- A plain bearing for the rocker that tilts the head of a glass lifter. Two are used, one from each end of the rocker's boss.
- Boss: steel, 81 mm long, with a 36 mm bore.
- Pin: hardened and tempered steel, 29.94 mm. It delivers grease at the middle of the boss.
- The boss sits between two fixed plates, 90 mm apart. The bearing also guides it sideways, with 0.5 mm of play at each side.
- Load: 47 kN across the pin, shared by the two.
- Motion: a slow swing of about 74°, under load.
- Rain and glass dust; greased by hand in a rental yard.
- 300 a year.

Slow, heavily loaded and greased by hand: that suits phosphor bronze on a steel pin. Two bushes, each 30 mm long in the boss, share 47 kN, so the pressure is 47,000 / (2 x 30 x 30) = 26 MPa.

The 30 mm length also leaves 21 mm free in the middle of the boss. Grease from the pin fills that space and works outward through both bushes, against the dust.

Between boss and plate there are 4.5 mm a side. A 4 mm flange fills that but for the 0.5 mm of play, and keeps steel off steel. It is 48 mm across.

The bush is turned from hollow bronze bar. Its outside is 36.06 mm, a press fit in the boss, with a slim lead at the inner end. Pressing closes the bore in, so it is turned to 30.10 mm and still runs free on the pin without reaming. The bore's edges have 0.5 mm chamfers.

The model, in CadQuery:

```python
"""Rocker bush."""

import cadquery as cq

LINK_PIN = 30
SMALL_PRESS = 0.06
CLOSE_IN = 0.1
LINK_SEAT = 36
BUSH_FLANGE = 4


def bush(shaft, seat, length, flange):
    """A bronze bush that enters toward -z; the flange lies on z = 0."""
    r, out = (shaft + CLOSE_IN) / 2, (seat + SMALL_PRESS) / 2
    return (
        cq.Workplane("XZ")
        .polyline([
            (r, 0.5 - length),
            (r + 0.5, -length),
            (out - 0.5, -length),
            (out, 1.5 - length),
            (out, 0),
            (out + 6, 0),
            (out + 6, flange),
            (r + 0.5, flange),
            (r, flange - 0.5),
        ])
        .close()
        .revolve(360, (0, 0, 0), (0, 1, 0))
    )


result = bush(LINK_PIN, LINK_SEAT, 30, BUSH_FLANGE)
```
